- Carries one end of a hand-operated 100 A switch on an upright plate and closes the end of its housing. Each switch has two; 100,000 a year.
- Datums: the shaft axis and the housing's seat face. The plate is 55 mm behind the axis.
- Seat: a recess 1.25 mm deep and 75.4 mm high, centred on the shaft and open to the rear. Its front edge is 15.8 mm ahead of the axis. Spring pockets open into it to 37.6 mm above and below.
- A 22 mm shaft turns through it.
- Two M4 studs with 9 mm washers: 10 mm forward and 33.75 mm up, and diagonally opposite. Seen from outside, the other end is mirrored.
- M6 plate bolts: 13.5 mm outboard of the seat, 25 mm above and below the axis.
- One bracket takes an M6 protective-conductor bolt.
- Overload: 26 N m at the plate, shared by both brackets.
- Indoors; at most 30.7 mm outboard of the seat.

The bracket has to hold the switch, cover its springs and carry earth, so I make it a steel angle, stamped from 1.5 mm S355 and zinc plated.

- **Thickness:** 1.5 mm stands 0.25 mm proud of the recess, so the stud washers clamp steel and not the housing's lip.
- **Upright:** 75 mm high, it fits the recess with 0.2 mm at each end and keeps the springs in. A 22.4 mm hole clears the shaft.
- **Four stud holes:** they suit both diagonals, so one part serves both ends.
- **Foot:** it turns outward, with two open slots 7 mm wide for the M6 bolts.
- **Strength:** half the overload is 13 N m, or 13 / 0.05 = 260 N a bolt. With half the foot's width working, 260 × 12 / (37.5 × 1.5² / 6) = about 220 MPa. One bracket taking it all would yield, so the overload test must cover uneven sharing.
- **Earth hole:** 6.6 mm, 41 mm behind the shaft. A 12 mm washer there stays 4 mm clear of the bend.

The part in CadQuery (millimetres):

```python
"""Bracket."""

import cadquery as cq

PLAY = 0.2
HOUSING_H = 80
WINDOW_H = 55
BAR_H = (HOUSING_H - WINDOW_H) / 2
BAR_Z = (HOUSING_H - BAR_H) / 2
BRACKET_X, BRACKET_T, BRACKET_H, BRACKET_FRONT, BRACKET_R = 66.75, 1.5, 75, 15.6, 2.5
WIDTH, SHAFT_HEIGHT = 174.5, 55
SLOT_W, SLOT_CENTRES = 7, (160.5, 50)  # for M6 bolts in the mounting plate
EARTH_Y = 41
EARTH_HOLE = 6.6
STUD_Y = 10
STUD_Z = BAR_Z
STUD_HOLE = 4.3
CROSS_D = 22


def bent_strip(front, back, height, t, radius, width):
    """It lies on z = 0, runs along y and turns up at the back."""
    outer = radius + t
    return (
        cq.Workplane("YZ")
        .moveTo(front, 0)
        .lineTo(back - outer, 0)
        .tangentArcPoint((outer, outer), relative=True)
        .lineTo(back, height)
        .lineTo(back - t, height)
        .lineTo(back - t, outer)
        .tangentArcPoint((-radius, -radius), relative=True)
        .lineTo(front, t)
        .close()
        .extrude(width / 2, both=True)
    )


def bracket_holes():
    """About the shaft. With four stud holes one bracket serves both ends."""
    return (
        cq.Workplane("XY")
        .circle(CROSS_D / 2 + PLAY)
        .rarray(2 * STUD_Z, 2 * STUD_Y, 2, 2)
        .circle(STUD_HOLE / 2)
        .moveTo(0, EARTH_Y)
        .circle(EARTH_HOLE / 2)
        .extrude(BRACKET_T)
    )


flange_top = WIDTH / 2 - BRACKET_X
slots = (
    cq.Workplane("XZ", origin=(0, SHAFT_HEIGHT, flange_top))
    .rarray(SLOT_CENTRES[1], 1, 2, 1)
    .slot2D(WIDTH - SLOT_CENTRES[0] + SLOT_W, SLOT_W, 90)
    .extrude(BRACKET_T)
)

result = (
    bent_strip(-BRACKET_FRONT, SHAFT_HEIGHT, flange_top, BRACKET_T, BRACKET_R, BRACKET_H)
    .edges("|Z")
    .edges("<Y")
    .fillet(BRACKET_R)
    .cut(bracket_holes())
    .cut(slots)
)
```
